This rocking arm shares a robot's weight between two wheels, and swings 15° either way about a pressed-in 20 mm shaft. From the shaft's centre, two fixed 16 mm axles lie 105 mm to each side and 12.5 mm below, each held over 32 mm of its length by a flat clamp plate with four M6 screws on a 30 × 18 mm pattern, which bears on a flat 6.5 mm below the axle's centre; two rubber stops, 20 mm across, stand 50 mm to each side with their faces 28 mm up, and may be squeezed by 2 mm. A kerb drop puts 1.15 kN on each wheel, 86 mm outboard of the arm's middle plane, in wet surroundings, and 400 arms are needed a year.

Every feature but the clamp threads runs straight through the thickness, so the arm is milled as one profile from 6061-T6 and anodised against the wet. At 400 a year that avoids a casting tool.

It is 32 mm thick, to support the axles over their whole clamped length. Each axle seat is open below. The pad's face ends 5 mm under the axle's centre, which leaves 1.5 mm to the clamp plate, so the plate presses on the flat and not on the arm.

The arm's back lies 13.5 mm above the pivot near the stops: at 15° it has squeezed the rubber by 2 mm. Two windows, 50 × 18 mm, save weight and leave at least 5.6 mm of metal round them. The off-centre wheel load twists the arm there, so that is the place to test.

The model, in build123d:

```python
"""Bogie. Shares the load between the front and the middle wheel."""

import math
from build123d import *

Y = Vector(0, 1, 0)
SIDES = (1, -1)  # left, right
ENDS = (-1, 1)  # front, rear
THICK = 3
HEAVY = 5
LEAD_IN = 0.5
WHEEL_D = 185
AXLE_PITCH = 210
AXLE_Z = WHEEL_D / 2
AXLE_D = 16
PIVOT_Z = 105
BOGIE_SWING = 15
ARM_W = 32
HUB_R = 17.5
PAD_H = 22
PAD_L = 44
ARM_FILLET = 8
ARM_WINDOW = (50, 18, 48)
CLAMP_HOLES = (30, 18)
PIVOT_D = 20
BRACKET_TOP = 153
BUFFER_D = 20
BUFFER_H = 15
BUFFER_Y = 50
BUFFER_SQUEEZE = 2
AXLE_DROP = PIVOT_Z - AXLE_Z


def at(point, way, across=None):
    return Location(Plane(origin=point, z_dir=way, x_dir=across))


def corners(width, length):
    return [(i * width / 2, j * length / 2) for i in SIDES for j in ENDS]


def holes(places, d, depth=2 * THICK):
    with Locations(*places):
        Hole(d / 2, depth)


def stop_height(swing, squeeze=BUFFER_SQUEEZE):
    """How far over the pivot an arm's back lies if it has squeezed the buffer by so much after that swing."""
    a = math.radians(swing)
    return (BRACKET_TOP - HEAVY - BUFFER_H + squeeze - PIVOT_Z) * math.cos(a) - (BUFFER_Y + BUFFER_D / 2) * math.sin(a)


def clamp_threads(x):
    return [at((x + u, -HUB_R, w), -Y) for u, w in corners(*CLAMP_HOLES)]


def pivot_bore_rims(arm):
    return arm.edges().filter_by(GeomType.CIRCLE).filter_by(lambda e: e.is_closed)


def axle_seat(x):
    """The seat of one axle, open on the arm's underside, with the four threads for its clamp."""
    holes([(x, -AXLE_DROP, 0)], AXLE_D, ARM_W)
    holes(clamp_threads(x), 6, 2 * HUB_R)


reach, back, stop = AXLE_PITCH / 2, stop_height(BOGIE_SWING), BUFFER_Y + BUFFER_D / 2 + 6
half = [(reach + PAD_L / 2, -HUB_R), (reach + PAD_L / 2, PAD_H - HUB_R), (reach - PAD_L / 2, PAD_H - HUB_R), (stop, back), (1.5 * HUB_R, back), (HUB_R / 2, HUB_R)]
with BuildPart() as bogie:
    with BuildSketch() as side:
        with BuildLine():
            Polyline(*half, *[(-x, y) for x, y in reversed(half)], close=True)
        make_face()
        fillet(side.vertices().filter_by(lambda v: v.Y > -HUB_R + 1), ARM_FILLET)
        Circle(PIVOT_D / 2, mode=Mode.SUBTRACT)
        with Locations(*[(end * ARM_WINDOW[2], (back - HUB_R) / 2) for end in ENDS]):
            SlotOverall(*ARM_WINDOW[:2], mode=Mode.SUBTRACT)
    extrude(amount=ARM_W / 2, both=True)
    chamfer(pivot_bore_rims(bogie), LEAD_IN)
    for end in ENDS:
        axle_seat(end * reach)

result = bogie.part
```
